In a telescopic column, a chromed inner tube 32 mm across slides in an outer tube and needs a quiet guide at the top. Datum: the outer tube's top end. Its bore is opened to 36.5 mm for 86 mm down from there. The outer tube is 42 mm across, and a sleeve of 48.3 mm round it ends at the same level. A collar comes down over both and leaves a recess 48.5 mm wide and 5 mm high above the datum. Two M8 set screws with locking patches hold the collar: 23 mm below the datum, their dog points, 5.5 mm across, pass through the outer tube from opposite sides and end level with its bore. A piston on the inner tube comes up from below; your part must stop it 85 mm below the datum. The tube is moved by hand without load, then pinned. At full height the column's side pull presses on the guide's upper end with 3.7 kN. No grease, because patients touch the tube. Two per trainer, 600 a year.

Acetal runs dry on chrome and turns cleanly from rod, so the guide needs neither grease nor a mould. The bush is 36.4 mm across in the 36.5 mm bore. Its own bore is 32.25 mm, which leaves 0.25 mm of play for the tube.

The body is 85 mm long. Its lower end is then the stop for the piston, and the length keeps the tube from rocking: 0.25 mm over 85 mm is less than 0.2°. If only the top 30 mm carried the 3.7 kN, the pressure would be 3,700 / (32 × 30) = 3.9 MPa, which acetal bears at rest.

A flange 48 mm across and 5 mm thick lies on the tube's end and is held down by the collar, so the bush can neither sink nor be pulled out. The wall is only about 2 mm, but steel backs it all round, save at the holes for the two dog points. Tightened against the bush, these screws would press its wall onto the tube and pinch it. So each is turned in only until it touches, then back a quarter turn (0.3 mm), where its locking patch holds it. Small chamfers at the lower end lead it into the bore.

The part in FreeCAD (millimetres):

```python
"""Guide bush."""

import FreeCAD as App
import Part
from FreeCAD import Vector

STEM_TOP = 335
STEM_SEAT = 36.5
COLUMN_TOP = 745
BUSH_D, BUSH_FLANGE_T = STEM_SEAT - 0.1, 5  # both ends of the column are bored to one size
INNER_D = 32
HEIGHT_RANGE = (-125, 175)
PISTON_H = 25
INNER_Z = STEM_TOP - HEIGHT_RANGE[0] + PISTON_H
BUSH_Z = INNER_Z + HEIGHT_RANGE[1]
Z = Vector(0, 0, 1)


def round_bar(d, z0, z1):
    return Part.makeCylinder(d / 2, z1 - z0, Z * z0)


def circles(part, *rims):
    """The round edges of a turned piece, each given by its diameter and height."""
    return [e for e in part.Edges if isinstance(e.Curve, Part.Circle)
            and any(abs(2 * e.Curve.Radius - d) < 0.01 and (e.Curve.Center - Z * z).Length < 0.01 for d, z in rims)]


d, bore, length = BUSH_D, INNER_D + 0.25, COLUMN_TOP - BUSH_Z
bush = round_bar(48, 0, BUSH_FLANGE_T)
bush = bush.fuse(round_bar(d, -length, 0)).removeSplitter()
bush = bush.cut(round_bar(bore, -length - 1, BUSH_FLANGE_T + 1))
bush = bush.makeChamfer(0.4, circles(bush, (d, -length), (bore, -length)))

result = bush
Part.show(result)
```
